- Job: a contrasting cover for the left shoulder of a small quadcopter's roof, beside its raised spine. It carries no flight load but must not come loose in the post.
- Datum: floor z = 0, craft's centreline x = 0, nose toward −y.
- Seat: a flat shoulder of the roof at z = 22.5, 1.2 mm thick.
- Two 1.4 mm holes in the seat, at (12.0, 16.5) and (11.6, 29.8).
- Inner neighbour: the spine's side, at about x = 11.2 at y = −1, 10.5 at y = 12 and 9.8 at y = 25.
- The seat is cut away outboard of x = 12.6 to 12.9, from y = −9 to 12, then along a diagonal toward (19, 20.8). Folded rotor units lie there.
- Front neighbour: the hood's rear end, which rises above the seat along a slant from (12.6, −9.1) to (10.5, −6.9).
- Behind the cut-away the seat ends at the roof's outer edge: about x = 14.9 at y = 15, (13.9, 31.7) at the tail's corner, then a diagonal toward (5.8, 38.9).
- Outer neighbour: the rear hinge's lug, which stands 0.4 mm above the seat. Its inner face is at about x = 14.7 at y = 18 and 14.2 at y = 28.
- Blades pass overhead at z = 28.4.
- Needed: 200,000 a year.

This is a cosmetic piece on a flat seat, so a small ABS moulding in its own light colour does the job without paint.

The plan follows the available seat. Forward of y = 12 it is a strip less than 2 mm wide, because the shoulder outside it is cut away for the folded rotor units. Behind that it widens to x = 14.7. The inner edge keeps a narrow gap to the spine.

The top slopes down and outward, and the piece is about 2.5 mm thick at most, well below the blades. Its sides have 1° of draft.

Two 1.2 mm pegs drop into the 1.4 mm holes and locate it while the glue sets. They reach 0.9 mm down, so they don't stand out below the 1.2 mm roof. Chamfered tips help them find the holes.

The model, in build123d:

```python
"""Left trim."""

import functools
import math
from build123d import *

DRAFT = 1.5
SHOULDER = 22.5  # seat of the trims
TRIM = [(11.3, -7.3), (12.6, -8.6), (12.8, -8.6), (12.6, 12.0), (14.7, 15.0), (13.9, 31.7), (7.6, 37.0), (7.4, 36.7), (10.0, 31.8), (10.0, 24.5), (10.7, 12.0), (11.3, -0.5)]
TRIM_TOP = [(-10, 24.9, 23.2), (10, 25.3, 23.5), (25, 24.4, 23.2), (38, 23.3, 23.0)]  # y, z at x = 10, z at x = 15
TRIM_PEGS, PEG = [(12.0, 16.5), (11.6, 29.8)], 1.2


def tan(degrees):
    return math.tan(math.radians(degrees))


def shifted(points, inset):
    """The outline's points, moved inward."""
    corners = [Vector(*p[:2]) for p in points]
    hand = math.copysign(1, sum(a.cross(b).Z for a, b in zip(corners, corners[1:] + corners[:1])))
    out = []
    for k, p in enumerate(corners):
        a, b = (Vector(0, 0, hand).cross(d).normalized() for d in (p - corners[k - 1], corners[(k + 1) % len(corners)] - p))
        q = p + (a + b) * (inset / (1 + a.dot(b)))
        out.append((q.X, q.Y, *points[k][2:]))
    return out


def outline(points, plane=Plane.XY, inset=0.0):
    """A sketch of lines and arcs through the points."""
    points = shifted(points, inset)
    with BuildSketch(plane) as sketch:
        with BuildLine():
            for k, p in enumerate(points):
                a, b = points[(k + 1) % len(points)], points[(k + 2) % len(points)]
                if len(p) == 2 and len(a) == 2:
                    Line(p, a)
                elif len(p) == 2:
                    ThreePointArc(p, a[:2], b)
        make_face()
    return sketch.sketch


def level(z):
    return Plane.XY.offset(z)


def station(y):
    """The plane across the body at y, with sketch axes x and z."""
    return Plane.XZ.offset(-y)


def drafted(points, z0, z1, draft=DRAFT, inset=0.0):
    """A prism that narrows from z0 to z1."""
    with BuildPart() as prism:
        loft([outline(points, level(z0), inset), outline(points, level(z1), inset + abs(z1 - z0) * tan(draft))], ruled=True)
    return prism.part


def turned(profile, at=(0, 0)):
    """A body of revolution about a vertical axis, from points of radius and height."""
    with BuildPart() as body:
        revolve(outline(profile, Plane.XZ), Axis.Z)
    return body.part.moved(Pos(*at))


@functools.cache
def make_left_trim():
    with BuildPart() as trim:
        loft([outline([(5, 21), (20, 21), (20, 2 * z1 - z0), (5, 2 * z0 - z1)], station(y)) for y, z0, z1 in TRIM_TOP])
        add(drafted(TRIM, SHOULDER, 26.5, 1), mode=Mode.INTERSECT)
        for at in TRIM_PEGS:
            add(turned([(0, SHOULDER + 0.3), (PEG / 2, SHOULDER + 0.3), (PEG / 2, SHOULDER - 0.7), (PEG / 2 - 0.2, SHOULDER - 0.9), (0, SHOULDER - 0.9)], at))
    return trim.part


result = make_left_trim()
```
